A control column of 1.5 mm steel sheet, open at the back and 144 mm wide inside, stands with its rear edges against the front of an oven's case. Two crosspieces inside it must let it be fastened from within the case, so that no screw shows. For each, the case has two 4.8 mm holes, 45 mm either side of the column's middle, for 4.2 mm tapping screws. A cable opening in the case begins 20 mm from the line of those holes and must stay free. The column weighs about 3 kg with its instruments and gets the odd knock. With two in each oven, 2,000 are needed a year.

Each crosspiece bridges the column's open back and gives the screws something to bite in. A shallow U does both. Its web is 144 mm wide and lies flush with the column's rear edges, so the screws draw it flat against the case. Its two flanges, 20 mm deep, lie along the column's side walls for welding.

I take the column's own 1.5 mm steel: both sheets weld alike and are coated together. The part is laser-cut and folded twice at one radius. It is 25 mm high, which leaves 7.5 mm to the cable opening. Two 3.3 mm holes, 90 mm apart, are pilots for the tapping screws, so no nuts have to be held inside the closed column.

The part in CadQuery (millimetres):

```python
"""Crosspiece, laid flat: z = 0 is the web's face against the case, y runs up the column, and the origin lies midway between the holes."""

import cadquery as cq

SKIN = 1.5
LAP = 20
COLUMN_W = 147
PILOT = 3.3
STAY_X = 45


def channel(length, w, depth, t, r):
    """A sheet under z = 0, with two flanges along x folded down."""
    inside = (
        cq.Workplane("XY", origin=(0, 0, -depth))
        .box(length, w - 2 * t, depth - t, centered=(True, True, False))
        .edges("|X and >Z")
        .fillet(r)
    )
    return (
        cq.Workplane("XY", origin=(0, 0, -depth))
        .box(length, w, depth, centered=(True, True, False))
        .edges("|X and >Z")
        .fillet(r + t)
        .cut(inside)
    )


stay = (
    channel(25, COLUMN_W - 2 * SKIN, LAP, SKIN, SKIN)
    .rotate((0, 0, 0), (0, 0, 1), 90)
    .faces(">Z")
    .workplane(origin=(0, 0, 0))
    .pushPoints([(-STAY_X, 0), (STAY_X, 0)])
    .hole(PILOT)
)

result = stay
```
